This is the rear wall of the grinding wheel's guard, and it carries the rest of the guard. Heights are from the spindle's axis, distances forward from the head's nose.

- A steel collar on the nose ends at 46, where it is 183 inside and 194 outside. Your part is carried by it.
- Water from the spindle's seal runs into the collar and must get out at the bottom.
- The wheel's hub passes through: 136 diameter at 47, widening evenly to 180 at 56.
- The wheel is 350 across when new, 270 when worn out, and its rear face is at 67.
- The guard's folded rim stands on your front face. It is 400 wide outside, its top 190 up, with corners of radius 8.
- The dresser's sleeve comes down to 195 above the axis. Its quill goes on down through the rim to the wheel, and at the end of its stroke the quill's rear side is at 54.

Rim, door, coolant pipe and their fittings weigh about 9 kg together. The guard is open below, towards the work. 60 a year, always wet.

A flat plate is enough here, since rim and collar give the guard its depth. I cut it by laser from 6 mm S235, which welds well to both, and it is painted with the finished guard.

Its outline follows the rim: 400 wide, 190 up, with the same 8 mm corners at the top. It ends 95 below the axis. With a wheel worn to 270, the work lies 135 below, so 40 stay free.

The front face comes to 52, which leaves 15 to the wheel and 2 to the dresser's quill. At that place the hub's cone has grown to 160, and an eye of 166 clears it by 1, measured square to the cone.

The eye is smaller than the collar's 183, so its lower edge would dam the seal's water in the collar. A slot 70 wide runs from the eye down to the plate's edge and lets it out.

The model, in FreeCAD:

```python
"""Guard back. y is the height above the spindle's axis, and z runs forward from the head's nose; UP points along z."""

import math

import FreeCAD as App
import Part
from FreeCAD import Vector

UP = Vector(0, 0, 1)

GUARD_X = 200
GUARD_BOTTOM = -95
GUARD_TOP = 190
GUARD_BACK = 52
GUARD_SHEET = 4
GUARD_PLATE = 6
GUARD_EYE = 166

SLOT_X = 35
BOTTOM_ROUND = 2
TOP_ROUND = 2 * GUARD_SHEET


def point(x, y):
    return Vector(x, y, GUARD_BACK - GUARD_PLATE)


def line(x0, y0, x1, y1):
    return Part.makeLine(point(x0, y0), point(x1, y1))


def corner(x, y, radius, start):
    """A quarter circle about (x, y), counterclockwise from the start angle."""
    return Part.makeCircle(radius, point(x, y), UP, start, start + 90)


def guard_outline():
    """The plate's outline, with the eye open to the bottom through the slot."""
    low_x = GUARD_X - BOTTOM_ROUND
    low_y = GUARD_BOTTOM + BOTTOM_ROUND
    high_x = GUARD_X - TOP_ROUND
    high_y = GUARD_TOP - TOP_ROUND
    # where the sides of the slot meet the eye
    mouth = -math.sqrt((GUARD_EYE / 2) ** 2 - SLOT_X ** 2)
    eye = Part.Arc(point(-SLOT_X, mouth), point(0, GUARD_EYE / 2), point(SLOT_X, mouth))
    return Part.Wire([
        line(SLOT_X, GUARD_BOTTOM, low_x, GUARD_BOTTOM),
        corner(low_x, low_y, BOTTOM_ROUND, 270),
        line(GUARD_X, low_y, GUARD_X, high_y),
        corner(high_x, high_y, TOP_ROUND, 0),
        line(high_x, GUARD_TOP, -high_x, GUARD_TOP),
        corner(-high_x, high_y, TOP_ROUND, 90),
        line(-GUARD_X, high_y, -GUARD_X, low_y),
        corner(-low_x, low_y, BOTTOM_ROUND, 180),
        line(-low_x, GUARD_BOTTOM, -SLOT_X, GUARD_BOTTOM),
        line(-SLOT_X, GUARD_BOTTOM, -SLOT_X, mouth),
        eye.toShape(),
        line(SLOT_X, mouth, SLOT_X, GUARD_BOTTOM),
    ])


back = Part.Face(guard_outline()).extrude(UP * GUARD_PLATE)

result = back
Part.show(result)
```
